A tie rod keeps a robot's wrist level. It is a carbon tube, 48 mm outside and 36 inside, and needs an end that turns on a pin. Please design that end; each robot takes two, so 600 a year.

Measure from the pivot axis and the rod's middle plane. The tube ends 110.5 mm from the axis. The pivot holds two taper roller bearings, 40 x 68 x 19, with 9 mm between them for a circlip 68 x 2.5 (groove Ø71) and its backing rings. Outside the bearings come a lip seal 68 x 7 on one side and a cap 68 x 8 on the other. The bracket that holds the pin has its face 33 mm from the middle plane. The rod sees 11 kN in service and 27 kN when the arm hits its stop. A jig sets the rod's length while it is assembled.

The bearing stack is 9 + 2 x 19 = 47 mm long. With seal and cap the eye becomes 62 mm wide, which leaves 2 mm to the bracket. One Ø68 bore runs straight through, with the circlip groove in its middle, so both bearings line up. Both mouths of the bore have a lead-in chamfer of 1 mm at 45°. With one at the upper mouth only, the lower edge, at z = -31, would be sharp and cut the rubber of the cap as it is pressed in.

The eye is Ø100. At the groove, 14.5 mm of metal remains on each side: 27 kN / (2 x 14.5 x 62) = 15 MPa. Aluminium A356 is ample and light. It is sand-cast without a core, then bored.

A spigot of Ø35.7 x 60 is bonded into the tube with a gap of 0.15 mm. The bond carries 27 kN / (π x 35.7 x 60) = 4 MPa, and the spigot's root, the weakest section, 27 kN / 1,000 mm² = 27 MPa. The shoulder stands at 110 mm, half a millimetre short of the tube, so that the jig and not the shoulder sets the length.

The part in OpenSCAD (millimetres):

```openscad
// Rod eye.

$fn = 144;

DRAFT = 1.5;
EYE_D = 100;
EYE_W = 62;
SEAT_D = 68;
CAST_BREAK = 1;  // toward a cast skin, which strays

SEAT_PRESS = 0.03;  // the bearing seat is P7, drawn 0.03 under its bearing
CIRCLIP_D = 71;
CIRCLIP_GROOVE = 2.65;
LEAD = 1;  // lead-in chamfer of the bearing bore

ROD_D = 48;
ROD_BORE = 36;
EYE_NECK = 110;
EYE_SPIGOT = 60;

eps = 0.01;

// What a drafted wall loses over its height.
function lean(height) = abs(height) * tan(DRAFT);

// The outline that runs anticlockwise round circles [x, y, r], grown by grow; a negative r is a hollow.
function belt(circles, grow = 0) =
    let (
        n = len(circles),
        leave = [for (k = [0 : n - 1])
            let (a = circles[k], b = circles[(k + 1) % n], dx = b[0] - a[0], dy = b[1] - a[1])
            atan2(dy, dx) - acos((a[2] - b[2]) / norm([dx, dy]))]
    )
    [for (k = [0 : n - 1])
        let (
            c = circles[k],
            r = c[2] + grow,
            start = leave[(k + n - 1) % n],
            turn = leave[k] - start,
            sweep = turn - 360 * floor(turn / 360) - (c[2] < 0 ? 360 : 0),
            steps = ceil(abs(sweep) * $fn / 360)
        )
        for (i = [0 : steps])
            let (t = start + sweep * i / steps)
            [c[0] + r * cos(t), c[1] + r * sin(t)]];

// A plate round circles, largest at the parting z = 0 and drafted both ways.
module slab(circles, width) {
    levels = [-width / 2, 0, width / 2];
    n = len(belt(circles));
    points = [for (z = levels) for (p = belt(circles, -lean(z))) [p[0], p[1], z]];
    sides = [for (j = [0, 1]) for (i = [0 : n - 1])
        let (
            next = (i + 1) % n,
            a = j * n + i,
            b = (j + 1) * n + i,
            c = (j + 1) * n + next,
            d = j * n + next
        )
        for (triangle = [[a, b, c], [a, c, d]]) triangle];
    polyhedron(
        points = points,
        faces = concat(
            [[for (i = [0 : n - 1]) i]],
            [[for (i = [n - 1 : -1 : 0]) 2 * n + i]],
            sides
        ),
        convexity = 6
    );
}

// A round bar along x.
module bar(d, x0, x1) {
    translate([x0, 0, 0])
        rotate([0, 90, 0])
            cylinder(d = d, h = x1 - x0);
}

// One bore straight through, and a circlip between the two bearings.
module eye_bore() {
    r = (SEAT_D - SEAT_PRESS) / 2;
    h = EYE_W / 2;
    rotate_extrude()
        polygon([
            [0, -h - eps],
            [r + CAST_BREAK + eps, -h - eps],  // leads bearing and cap in from below
            [r, -h + CAST_BREAK],
            [r, h - LEAD],
            [r + LEAD + eps, h + eps],
            [0, h + eps]
        ]);
    cylinder(d = CIRCLIP_D, h = CIRCLIP_GROOVE, center = true);
}

difference() {
    union() {
        slab([[0, 0, EYE_D / 2], [64, -46, -28], [72, -6, 10], [72, 6, 10], [64, 46, -28]], EYE_W);
        bar(ROD_D, 40, EYE_NECK);
        bar(ROD_BORE - 0.3, EYE_NECK - 1, EYE_NECK + EYE_SPIGOT);  // spigot
    }
    eye_bore();
}
```
